- Closes a box of slack belt from below and from both ends. It comes off for cleaning, with a tool. Datum: drive shaft axis at the middle of the frame; x forward.
- Two side walls with outer faces 470 apart. Their end flanges are at x −430.5 and 48.5, and their undersides 170.5 down.
- M5 nuts in those flanges, 11 in from each outer face: 75 down at both ends, and at x −391 and 9 underneath.
- The belt turns round the shaft within a radius of 56 and runs down into the box past the front wall. Fingers must not follow it in.
- At the rear the belt leaves above a level 66 below the axis.
- Carries its own weight and fallen scraps.
- Dry, dusty hall.
- 200 a year, without press tools.

A U in 1.5 mm DC01 does the job: one laser-cut blank, a few brake folds and powder coat. It is 470 wide and 483 long outside, to go over the side walls' flanges. These are 479 over their outer faces, and the U is 480 long inside: at 479 it would have no play, and powder coat or a slightly tight fold would jam it. Half of the 1 mm lies at each end, and the gap at the belt still stays under 5 mm. Eight 5.5 mm holes meet the M5 nuts.

The rear wall stops 66 below the axis to let the belt out. The front wall goes up to 32 below it, where it meets the belt coming round the sprockets.

A bare edge there would form a wedge with the belt and draw a finger in. The wall is therefore folded back through 120° into a lip 12 long. The lip slopes 30° below level, almost in line with the shaft, so it meets the belt nearly square. The fold clears the rows' corners by 2.3 mm and their flat faces by 4.7 mm. The end screws draw the wall onto its flanges, which takes up to about half a millimetre off both gaps.

The lip is folded first, while the blank is still flat, and the U afterwards. All free corners are rounded to 2 mm for the hands that take it down.

The model, in CadQuery:

```python
"""Sag tray. The origin lies midway along the tray, level with the drive shaft's axis and 191 behind it; x forward, z up."""

import math
import cadquery as cq

FRAME_W = 470
HALF = FRAME_W / 2
DRIVE_AT = 650  # the drive shaft, from the end of the belt's curve
CLEAR = {4: 4.5, 5: 5.5, 6: 6.6, 8: 9}
PLATE_CORNER = 2
GUIDE_GAP = 10
RETURN_LEG = 208
SHEET = 1.5
BEND_R = 1.5
SAG_FROM, SAG_TO, SAG_DOWN = RETURN_LEG + GUIDE_GAP, DRIVE_AT + 50, 172
SAG_PLAY = 1  # over the side walls' flanges, half at each end, for powder coat and folds
SAG_L = SAG_TO - SAG_FROM + SAG_PLAY
SAG_FRONT_Z = -66  # rim of the rear wall, at -x
SAG_SCREW_IN = 11
SAG_REAR_Z = -32  # rim of the front wall, at +x
NIP_FOLD, NIP_L = 120, 12  # there the tray's wall is folded back, square to the belt, as a nip guard
SAG_SCREW_Z = -75
SAG_SCREW_X = 200

# Section of sheet with square folds
outer_r = BEND_R + SHEET
tray = (
    cq.Workplane("XZ", origin=(0, HALF, 0))
    .moveTo(-SAG_L / 2, SAG_FRONT_Z)
    .lineTo(-SAG_L / 2, -SAG_DOWN + outer_r)
    .tangentArcPoint((outer_r, -outer_r))
    .lineTo(SAG_L / 2 - outer_r, -SAG_DOWN)
    .tangentArcPoint((outer_r, outer_r))
    .lineTo(SAG_L / 2, SAG_REAR_Z)
    .lineTo(SAG_L / 2 - SHEET, SAG_REAR_Z)
    .lineTo(SAG_L / 2 - SHEET, -SAG_DOWN + outer_r)
    .tangentArcPoint((-BEND_R, -BEND_R))
    .lineTo(-SAG_L / 2 + outer_r, -SAG_DOWN + SHEET)
    .tangentArcPoint((-BEND_R, BEND_R))
    .lineTo(-SAG_L / 2 + SHEET, SAG_FRONT_Z)
    .close()
    .extrude(FRAME_W)
)

# Nip guard, folded back from the rim of the front wall
rim = (SAG_L / 2 - SHEET / 2, 0, SAG_REAR_Z)
fold_x = SAG_L / 2 + BEND_R
bend = (
    cq.Workplane("XY", origin=rim)
    .rect(SHEET, FRAME_W)
    .revolve(NIP_FOLD, (fold_x - rim[0], 0), (fold_x - rim[0], 1))
)
nip = (
    cq.Workplane("XY", origin=rim)
    .box(SHEET, FRAME_W, NIP_L, centered=(True, True, False))
    .rotate((fold_x, 0, SAG_REAR_Z), (fold_x, 1, SAG_REAR_Z), NIP_FOLD)
)
tray = tray.union(bend).union(nip)
tray = tray.edges().filter(lambda e: math.isclose(e.Length(), SHEET, abs_tol=1e-5)).fillet(PLATE_CORNER)

# The tray's screws: through the end walls, and through the bottom
wall_screws = (
    cq.Workplane("YZ", origin=(-SAG_L / 2, 0, SAG_SCREW_Z))
    .rarray(FRAME_W - 2 * SAG_SCREW_IN, 1, 2, 1)
    .circle(CLEAR[5] / 2)
    .extrude(SAG_L)
)
bottom_screws = (
    cq.Workplane("XY", origin=(0, 0, -SAG_DOWN))
    .rarray(2 * SAG_SCREW_X, FRAME_W - 2 * SAG_SCREW_IN, 2, 2)
    .circle(CLEAR[5] / 2)
    .extrude(2 * SHEET)
)

result = tray.cut(wall_screws).cut(bottom_screws)
```
